Please design the top cover of a toy quadcopter's body, the face that buyers see. Take heights from the ground.

It closes on the lower half at 27 mm. Four rotor axes stand 113 mm from the centre, in pods of 12 mm radius. Screw towers on each arm end in 3.6 mm cups, with floors at 35.5 mm (45 mm out) and 30 mm (85 mm out).

In each pod a drive unit must be held down on three fins that end at 36.6 mm and reach 4.8 mm from the rotor axis. Its shaft tube, 6.5 mm across there, passes up through the cover. A motor 7 mm across stands 9.75 mm inboard of the axis and ends at 41.6 mm; two 0.6 mm leads leave its top.

A slide switch lies at the nose, midway between the arms along +y and -x. It reaches from 28.9 to 32.4 mm from the centre, its top is at 27.05 mm, and the cover must keep it from lifting.

A propeller guard sits outside each pod on a pad 4.2 mm wide, underside at 31.6 mm, with screws 14.2 and 18.8 mm beyond the rotor axis. The inner one comes up through an ear of the lower half, whose top is at 27 mm. All screws, the towers' too, are 1.7 mm tapping screws driven from below. The craft, 1.2 N, may be lifted by a guard's rim, 81.6 mm from that axis. We build 200,000 a year.

The cover is one ABS moulding, matt outside, with a 0.9 mm wall and 1.5 degrees of draft. The pods' flat decks lie with their underside at 36.6 mm, right on the fins, and a slot 6.8 mm wide clears the shaft tube.

The motor stands higher than the deck, so a half-round cap rises over it to 45 mm. Its inside radius of 4.8 mm leaves 1.3 mm beside the can. Two stops inside end 0.1 mm above the can and keep it from climbing, and the leads pass over its top between them.

Bosses of 3.4 mm stand in the towers' cups. Their pilot holes are cored up to the wall, which lessens the sink marks on the visible top but doesn't prevent them: at the root a boss is still 1.2 mm thick around its core, and the ribs are 1.1 to 1.2 mm, where a 0.9 mm wall hides only about 0.5 mm. On a polished face the marks will show, so the tool's outer face gets a fine matt spark finish, which makes them fainter to the eye; 1.5 degrees of draft allow it. Only the sides of the guards' lugs, which have 0.6 degrees, are polished.

The guard's lever is long, so its lug is a channel with a 1.2 mm top and 1 mm side walls, and two ribs inside the pod tie it to the deck. Low rails on each side of the pad keep the guard square on the lug.

A rib in the nose ends 0.15 mm above the switch and keeps it down.

The model, in build123d:

```python
"""Upper shell."""

import functools
import math
from bisect import bisect
from build123d import *

ARM = 113  # centre to rotor axis
POD_R = 12
WAIST = 24  # x and y of the seam between two arms
SEAM = 27  # height of the joint between the shells
WALL = 0.9
DRAFT = 1.5
RIB_DRAFT = 0.6
OUTLINE = [(WAIST, WAIST), (35, 17), (55, 11.6), (72, 9), (87, 7.7), (96, 8.4), (105, 10.9), (ARM, POD_R)]  # along the arm, half width
CROWN = [(0, 22), (20, 21.2), (40, 19.2), (60, 16.4), (80, 13.2), (94, 11.1), (103, 10.5), (ARM, 10.5)]  # from the centre, height over the seam
BELLY = [(0, 20), (30, 20), (42, 18.2), (60, 13.2), (80, 9), (92, 7.6), (97, 9), (102, 13.2), (108, 15), (ARM, 15)]  # from the centre, depth under the seam
CROWN_FULL = [(0, 2.3), (40, 2.3), (86, 2.6), (106, 6), (ARM, 6)]  # fullness of the section: 2 an ellipse, 6 nearly square
BELLY_FULL = [(0, 5), (36, 5), (62, 3), (90, 2.6), (108, 6), (ARM, 6)]
STATIONS = [0, 13, 21, 29, 37, 45, 53, 61, 69, 76, 82, 87, 91, 94, 97, 100, 103, 106, 109, 110.3, 111.4]  # where the loft's sections stand
DECK = SEAM + CROWN[-1][1]  # top of a pod
KEEL_ANGLE = 135  # the nose lies between the far and the left arm
KEEL = Plane.XY.rotated((0, 0, KEEL_ANGLE))  # x to the nose, y to the left
NOSE = WAIST * math.sqrt(2)
MODULE, PINION_TEETH, WHEEL_TEETH = 0.3, 9, 56
CENTRES = MODULE * (PINION_TEETH + WHEEL_TEETH) / 2
MOTOR_X = ARM - CENTRES
MOTOR_D = 7
MOTOR_L = 20
MOTOR_Z = 21.6  # front face, which looks down
RIB_T = 0.9
POD_SCREW_AT = 14.2
GUARD_SCREW_AT = 18.8
LUG_TOP, LUG_T, LUG_WALL, PAD_D = 31.6, 1.2, 1.0, 4.2
LUG = (5.6, 2, GUARD_SCREW_AT + 2.8)
LUG_UNDERSIDE = Plane((ARM + POD_SCREW_AT + 2, 0, SEAM), z_dir=(-1, 0, 1.7))  # it rises to the tip
RAIL_H = 1.2
RAIL_END = 16.4
LUG_RIB_R = 6.5
CAP_X, CAP_R, CAP_FLAT, CAP_TOP = 103.4, 5.7, 105.6, 45
DECK_HOLE_D = 6.8
PILOT_D = 1.35
CLEAR_D = 1.9
TOWERS = {45: 35.5, 85: 30}  # along each arm: the height at which the upper shell's boss stands on the tower
BOSS_D = 3.4
SWITCH_W = 3.7
SWITCH_X, SWITCH_Z = 28.9, 25.2


def level(z, plane=Plane.XY):
    return plane.offset(z)


def slope(degrees):
    return math.tan(math.radians(degrees))


def post(d, z0, z1, draft=RIB_DRAFT, x=0, y=0):
    """A round pin or hole that is d across at z0 and widens by its draft toward z1."""
    plane = Plane((x, y, z0), z_dir=(0, 0, 1 if z1 > z0 else -1))
    return Solid.make_cone(d / 2, d / 2 + abs(z1 - z0) * slope(draft), abs(z1 - z0), plane) if draft else Solid.make_cylinder(d / 2, abs(z1 - z0), plane)


def rib(x0, x1, y0, y1, z0, z1, draft=RIB_DRAFT):
    """A rib or pocket that has these sides at z0 and widens by its draft toward z1."""
    (x0, x1), (y0, y1) = sorted((x0, x1)), sorted((y0, y1))
    ends = [Wire.make_polygon([(x0 - g, y0 - g, z), (x1 + g, y0 - g, z), (x1 + g, y1 + g, z), (x0 - g, y1 + g, z)]) for z, g in ((z0, 0), (z1, abs(z1 - z0) * slope(draft)))]
    return Solid(Shell([Face(w) for w in ends] + [Face(Wire.make_polygon([a @ 0, a @ 1, b @ 1, b @ 0])) for a, b in zip(*(w.order_edges() for w in ends))])).fix()


def on_arms(*shapes):
    return [Rot(0, 0, 90 * k) * s for k in range(4) for s in shapes]


def on_keel(*shapes):
    return [KEEL.location * s for s in shapes]


def curve(table, start=0.0, end=0.0):
    """A fair function through a table's rows that never overshoots them; start and end are its slopes there."""
    xs, ys = zip(*table)
    steps = [b - a for a, b in zip(xs, xs[1:])]
    rates = [(b - a) / h for a, b, h in zip(ys, ys[1:], steps)]
    slopes = [start, *(3 * (g + h) / ((g + 2 * h) / p + (2 * g + h) / q) if p * q > 0 else 0 for p, q, g, h in zip(rates, rates[1:], steps, steps[1:])), end]

    def value(x):
        if x >= xs[-1]:
            return ys[-1] + end * (x - xs[-1])
        k = max(bisect(xs, x) - 1, 0)
        t, h = (x - xs[k]) / steps[k], steps[k]
        return (1 + 2 * t) * (1 - t) ** 2 * ys[k] + t * (1 - t) ** 2 * h * slopes[k] + t * t * (3 - 2 * t) * ys[k + 1] + t * t * (t - 1) * h * slopes[k + 1]

    return value


SEAM_LAW = curve([(x * x - y * y, x * y) for x, y in OUTLINE], end=POD_R / ARM / 2)
POD_STATION = math.sqrt(ARM**2 - POD_R**2)
HEIGHT = {1: curve(CROWN), -1: curve(BELLY)}
FULLNESS = {1: curve(CROWN_FULL), -1: curve(BELLY_FULL)}


def seam_point(station):
    spot = complex(station * abs(station), 2 * SEAM_LAW(station**2)) ** 0.5
    return spot.real, spot.imag


def skin_point(side, station, t):
    """A point of the upper (side 1) or lower (-1) skin, on the section that runs from the arm's ridge (t = 0) to the seam (t = 1)."""
    xs, ys = seam_point(station)
    ridge = xs - ys * ys / xs * (ARM - xs) / (ARM - WAIST)
    n, a = FULLNESS[side](math.hypot(xs, ys)), t * math.pi / 2
    q = math.sin(a) / (math.sin(a) ** n + abs(math.cos(a)) ** n) ** (1 / n)
    x, y = ridge + (xs - ridge) * q, ys * q
    out = min(abs(x * y) / SEAM_LAW(abs(x * x - y * y)), 1)
    rise = HEIGHT[side](math.hypot(x, y)) * (1 - out**n) ** (1 / n) if t < 1 else 0
    q *= 1 - slope(DRAFT) * rise / math.hypot(xs - ridge, ys)
    return Vector(ridge + (xs - ridge) * q, ys * q, SEAM + side * rise)


def section(side, station, depth):
    """One section of the skin, or of the surface that lies depth under it."""
    points, count = [], 18
    for k in range(count + 1):
        t = min(max(k / count, 0.01), 0.98)
        along = skin_point(side, min(station + 0.5, POD_STATION), t) - skin_point(side, max(station - 0.5, 0), t)
        normal = along.cross(skin_point(side, station, t + 0.005) - skin_point(side, station, t - 0.005)) * side
        if station == 0:
            normal = Vector((normal.X + normal.Y) / 2, (normal.X + normal.Y) / 2, normal.Z)
        flat_x, flat_y = station == POD_STATION or station == k == 0, k == 0
        normal = Vector(0 if flat_x else normal.X, 0 if flat_y else normal.Y, 0 if k == count else normal.Z)
        points.append(skin_point(side, station, k / count) - normal.normalized() * depth)
    return Edge.make_spline(points, parameters=list(range(count + 1)))


@functools.cache
def skin_faces(side, depth):
    """Half an arm is lofted and its last section revolved into the pod's end; mirror and pattern give the X."""
    sections = [section(side, station, depth) for station in (*STATIONS, POD_STATION)]
    half_arm = Shell.make_loft([Wire([s]) for s in sections]).face()
    last = max(half_arm.edges(), key=lambda e: (e @ 0.5).X)
    pod_end = Face.revolve(last, 180, Axis((ARM, 0, 0), (0, 0, -1)))
    return Shell(on_arms(half_arm, half_arm.mirror(Plane.XZ), pod_end)).faces()


def seam_wire(faces):
    return Wire([e for f in faces for e in f.edges() if e.length > 1 and abs((e @ 0.5).Z - SEAM) < 1e-4])


@functools.cache
def skin(side, depth=0.0):
    """The solid body above or below the seam, less depth all round."""
    faces = skin_faces(side, depth)
    return Solid(Shell([*faces, Face(seam_wire(faces))])).fix()


def half_shell(side):
    outer, inner = skin_faces(side, 0.0), skin_faces(side, WALL)
    return Solid(Shell([*outer, *inner, Face(seam_wire(outer), [seam_wire(inner)])])).fix()


def inside(side, *shapes):
    """Ribs and bosses, trimmed to the middle of the shell's wall; what passes the seam is kept."""
    beyond = Pos(0, 0, SEAM) * Solid.make_box(4 * ARM, 4 * ARM, 30, Plane((-2 * ARM, -2 * ARM, 0 if side < 0 else -30)))
    room = skin(side, WALL / 2).fuse(beyond)
    return [piece for s in shapes for piece in (s & room).solids()]


def cap_outline(inset=0.0):
    """The half-round motor cap, open toward the rotor shaft."""
    with BuildPart(mode=Mode.PRIVATE) as cap:
        add(post(2 * (CAP_R - inset), CAP_TOP - inset, DECK - 5, DRAFT, CAP_X))
        if not inset:
            fillet(cap.edges().sort_by(Axis.Z)[-1], 0.4)
        split(bisect_by=Plane((CAP_FLAT, 0, CAP_TOP), z_dir=(1, 0, slope(3))), keep=Keep.BOTTOM)
    return cap.part


def bracket(plan, top, bottom, inset=0.0):
    """A flared bracket on the pod's end, or the room inside its walls; it is widest at the seam."""
    root, tip, reach = plan
    with BuildSketch(mode=Mode.PRIVATE) as outline:
        Polygon((POD_R - 2.5, -root), (reach, -tip), (reach, tip), (POD_R - 2.5, root), align=None)
        fillet(outline.vertices().group_by(Axis.X)[-1], tip)
        if inset:
            offset(amount=-inset, kind=Kind.INTERSECTION)
    side = 1 if top > SEAM else -1
    with BuildPart(mode=Mode.PRIVATE) as solid:
        with BuildSketch(level(top)):
            add(Pos(ARM, 0) * outline.sketch)
        extrude(amount=bottom - top, taper=-RIB_DRAFT if inset or side > 0 else RIB_DRAFT)
    return solid.part.cut(skin(side, 0.0 if inset else WALL / 2))


cap = cap_outline().cut(skin(1, WALL / 2))
with BuildPart() as lug:  # a channel, open below, that carries the guard between two rails
    add(bracket(LUG, LUG_TOP, SEAM))
    add(bracket(LUG, LUG_TOP - LUG_T, SEAM, LUG_WALL), mode=Mode.SUBTRACT)
    add(post(BOSS_D + 0.2, SEAM, LUG_TOP - LUG_T, x=ARM + POD_SCREW_AT))
    add(rib(ARM + POD_R - WALL / 2, ARM + POD_SCREW_AT, -LUG_T, LUG_T, SEAM, LUG_TOP - LUG_T))
    split(bisect_by=LUG_UNDERSIDE)
    for s in (-1, 1):
        add(rib(ARM + POD_SCREW_AT - 0.4, ARM + RAIL_END, s * (PAD_D / 2 + 0.3), s * (PAD_D / 2 + 0.9), LUG_TOP + RAIL_H, LUG_TOP, 9))
    add(post(CLEAR_D, LUG_TOP, SEAM, x=ARM + POD_SCREW_AT), mode=Mode.SUBTRACT)
    add(post(CLEAR_D, LUG_TOP, LUG_TOP - LUG_T, 0, ARM + GUARD_SCREW_AT), mode=Mode.SUBTRACT)
bosses = inside(1, *(post(BOSS_D, z, SEAM + CROWN[0][1], x=x) for x, z in TOWERS.items()))
lug_ribs = inside(1, *(rib(ARM + LUG_RIB_R, ARM + POD_R, s * 2.4, s * (2.4 + RIB_T), SEAM, DECK).split(Plane((ARM + POD_R - 2.6, 0, SEAM), z_dir=(1, 0, slope(20)))) for s in (-1, 1)))  # they tie the lug to the deck
switch_rib = inside(1, *on_keel(rib(SWITCH_X + 0.5, NOSE, -RIB_T / 2, RIB_T / 2, SWITCH_Z + SWITCH_W / 2 + 0.15, SEAM + CROWN[0][1])))
motor_stops = [rib(MOTOR_X - RIB_T / 2, MOTOR_X + RIB_T / 2, s * (MOTOR_D / 2 - 0.6), s * (CAP_R - WALL / 2), MOTOR_Z + MOTOR_L + 0.1, CAP_TOP - WALL / 2) for s in (-1, 1)]
with BuildPart() as openings:
    add(post(2 * (CAP_R - WALL), CAP_TOP - WALL, DECK - 5, DRAFT, CAP_X))
    with BuildSketch(level(DECK - 3)):
        SlotCenterPoint(((ARM + CAP_FLAT) / 2, 0), (ARM, 0), DECK_HOLE_D)
    extrude(amount=4)
pilots = [post(PILOT_D + 0.04, z - 0.1, SEAM + HEIGHT[1](x) - WALL - 0.2, -RIB_DRAFT, x) for x, z in TOWERS.items()]  # cored up to the wall, so that the top sinks less
with BuildPart() as shell:
    add(half_shell(1))
    add(on_arms(cap, lug.part, *lug_ribs, *bosses) + switch_rib)
    add(on_arms(openings.part, *pilots), mode=Mode.SUBTRACT)
    add(on_arms(*motor_stops))

result = shell.part
```
